The 800 W suction motor of a vacuum dock stands upright and weighs 1.0 kg. Design the enclosure round it, which guides the exhaust air down and steadies the motor's upper rubber mount.

From the motor's axis, and with z up from the dock's base plate:

- a ring on the base, 121.4 mm inside and 3 mm high, locates the enclosure
- two bars on the base, 63 mm long and 3 mm high, at y ±49.5, can stop it turning
- the upper mount is 113.8 mm across, from z 85 to 96
- the bag chamber's underside is at z 99
- mains leads leave the motor towards +y and −y at z 33 to 41

With the dock on its side, the upper mount passes on about 5 N. The air is warm, and the mains parts nearby call for a flame-retardant material. It is lowered over the wired motor. We build 50,000 docks a year.

A plain tube does most of this job. It is 120 mm across at the foot, which drops into the locating ring, and 98.5 mm high, which leaves 0.5 mm under the bag chamber. The wall is 2 mm of flame-retardant polypropylene.

The mould's draft is put to use. The bore narrows from 116 mm at the foot to about 114 mm at the upper mount. The tube therefore slips easily over the motor and then holds the mount with 0.1 to 0.2 mm of play all round.

Two windows, 64 mm wide at the foot and 55 mm high, face +y and −y. They let the exhaust out low down and the leads through. Since they are open at the bottom, the tube can be lowered over leads that are already connected. Their lower corners also straddle the two bars on the base, with 0.5 mm at each end, so the tube can't turn.

The windows' sides lean 3°, so the two halves of the mould form them without slides.

The part in build123d (millimetres):

```python
"""Motor shroud. About the motor's axis; the top of the dock's base plate is at z = 5."""

from build123d import *

WALL = 2
DRAFT = 0.6
SHUT_OFF = 3
BASE_Z = 5
CHAMBER_Z = 104
SHROUD_D = 120


def poly(points, r=0):
    turn = sum(a[0] * b[1] - a[1] * b[0] for a, b in zip(points, [*points[1:], points[0]]))
    face = Face(Wire.make_polygon(points if turn > 0 else points[::-1]))
    return Sketch([face.fillet_2d(r, face.vertices()) if r else face])


def rect(x0, x1, y0, y1, r=0):
    return poly([(x0, y0), (x1, y0), (x1, y1), (x0, y1)], r)


def disc(d, at=(0, 0)):
    return Sketch([Face(Wire.make_circle(d / 2, Plane((*at, 0))))])


def mirrored(outline):
    """An outline on the +y side with its twin on the -y side."""
    return outline + outline.mirror(Plane.XZ)


def prism(outline, z0, z1, lean=DRAFT, on=Plane.XY):
    """The outline at z0, drawn to z1; its sides lean in on the way."""
    solids, root = [], Plane((0, 0, z0), z_dir=(0, 0, 1 if z1 > z0 else -1))
    for face in outline.faces():
        solid = Solid.extrude(face.translate((0, 0, z0)), (0, 0, z1 - z0))
        if lean:
            solid = solid.draft([f for f in solid.faces() if abs(f.normal_at().Z) < 0.5], root, lean)
        solids.append(solid.moved(on.location))
    return Part(solids)


def pad(outline, z0, z1, lean=DRAFT, on=Plane.XY):
    add(prism(outline, z0, z1, lean, on))


def pocket(outline, z0, z1, lean=DRAFT, on=Plane.XY):
    add(prism(outline, z0, z1, lean, on), mode=Mode.SUBTRACT)


def cut(solid):
    add(solid, mode=Mode.SUBTRACT)


def shroud_windows():
    return prism(mirrored(rect(-32, 32, 30, 70)), BASE_Z, 60, SHUT_OFF)


with BuildPart() as shroud:
    pad(disc(SHROUD_D), BASE_Z, CHAMBER_Z - 0.5)
    pocket(disc(SHROUD_D - 2 * WALL), BASE_Z, CHAMBER_Z)
    cut(shroud_windows())

result = shroud.part
```
